- Keeps spray mist out of a motor controller's housing where the motor's three terminals enter through the roof.
- The roof is 3 mm thick. Its opening is a slot with round ends, 20 mm long and 8 mm wide.
- Three round pins, 3.5 mm in diameter, pass through in a row along the slot: one in the middle and one 5 mm to each side. They are pushed through at assembly and pulled out for repair.
- The motor's base and terminal block lie over the slot from above. The controller's socket block, 18 x 7 mm, lies under it.
- The pins carry up to 63 A at 44 V and get warm.
- 1,800 a year.

Everything here seals by squeeze, so the part is a soft bung a little too large for its hole. It is 20.8 x 8.8 mm, 0.4 mm over on every side. The three holes are 2.9 mm for 3.5 mm pins and stretch tightly round them. Between holes 2.1 mm of rubber remains, which keeps the pins apart.

Silicone stands the warmth of the pins and insulates. At 2 mm it is thinner than the roof, to leave room for swelling. Rubber keeps its volume when squeezed: the bung's 146.6 mm² must go into the 117.4 mm² that the slot leaves round the pins, so a bung as thick as the roof would swell to 3 x 146.6 / 117.4 = 3.75 mm. The parts above and below lie against the roof, 3 mm apart, and such a bung would push the controller's socket block away. One of 2 mm swells to 2.5 mm, and the parts above and below keep it from being pushed out.

With straight sides and one thickness, it is cut from sheet on a steel-rule die. No lip or groove is needed, so no mould is either.

The model, in CadQuery:

```python
"""Phase seal."""

import cadquery as cq

SEAL_BITE, LEAD_BITE = 0.4, 0.2  # the bung is too large by the first on each side, and its holes are too small across by both together
PHASE_YS = (-5, 0, 5)
PHASE_PIN = 3.5
ROOF_SLOT = (20, 8)
ROOF_T = 3
slot = ROOF_SLOT
holes = [(y, PHASE_PIN - SEAL_BITE) for y in PHASE_YS]
thickness = ROOF_T - 1  # squeezed into the slot, the rubber swells from 2 to 2.5

bung = cq.Workplane("XY").slot2D(*(size + 2 * SEAL_BITE for size in slot), angle=90).extrude(thickness)
for y, d in holes:
    bung = bung.cut(cq.Workplane("XY").center(0, y).circle((d - LEAD_BITE) / 2).extrude(thickness))

result = bung
```
